Four of these hold the belly shell of an indoor robot under its steel base plate, which makes 200 a year.

The plate's underside is 149 mm over the floor. At each place it is 5 mm thick and has a clearance hole for an M5 x 12 screw from above. The shell's inner face lies 66 mm over the floor. Between part and shell goes a rubber washer, 7 mm inside, 20 outside and 2.5 thick, which is to be squeezed to 2 mm. An M5 x 20 screw comes up from below through a steel sleeve, 7 mm outside, that stops against this part and so limits the squeeze. That screw reaches at most 10 mm into the part.

A foot or trolley may knock the shell sideways; allow 100 N at the lower end of one part.

The length follows from the stack: 149 - 66 - 2 = 81 mm. I make it from 20 mm round bar, so that its end covers the whole rubber washer and gives the sleeve a hard stop.

Round aluminium bar only has to be sawn, tapped at both ends and tumbled. A hexagon spacer of usual size would leave the washer's edge unsupported.

The knock gives 100 N x 81 mm = 8.1 Nm at the plate. On the full section of 785 mm3 that is 10 MPa. The foot tips about its edge, 10 mm from the screw, so the M5 screw sees about 810 N, well under its preload.

Both M5 threads are 13 mm deep. The upper screw uses 7 mm and the lower one up to 10, so neither bottoms, and the post can go in either way up.

The part in FreeCAD (millimetres):

```python
"""Pan post, which holds the belly shell. z = 0 is its lower end, 68 mm over the floor."""

import FreeCAD as App
import Part
from FreeCAD import Vector

FLOOR_GAP = 62
WALL = 4
PITCH = {3: 0.5, 4: 0.7, 5: 0.8, 6: 1.0, 8: 1.25, 12: 1.75, 22: 1.0}
TAP_DRILL = {3: 2.5, 4: 3.3, 5: 4.2, 6: 5.0, 8: 6.8, 12: 10.2}
BASE_Z = 149
PAN_POST_D = 20
PAN_POST_THREAD = 13
PAN_WASHER = 2
PAN_POST_LENGTH = BASE_Z - FLOOR_GAP - WALL - PAN_WASHER


def drilled(d, depth):
    return Part.makeCylinder(d / 2, depth, Vector(0, 0, -depth))


def tapped(d, depth):
    hole = drilled(d, depth)
    return hole.fuse(drilled(TAP_DRILL[d], depth + 3 * PITCH[d])).removeSplitter()


post = Part.makeCylinder(PAN_POST_D / 2, PAN_POST_LENGTH)
thread = tapped(5, PAN_POST_THREAD)
post = post.cut(thread.translated(Vector(0, 0, PAN_POST_LENGTH)))
post = post.cut(thread.rotated(Vector(0, 0, 0), Vector(1, 0, 0), 180))

result = post.removeSplitter()
Part.show(result)
```
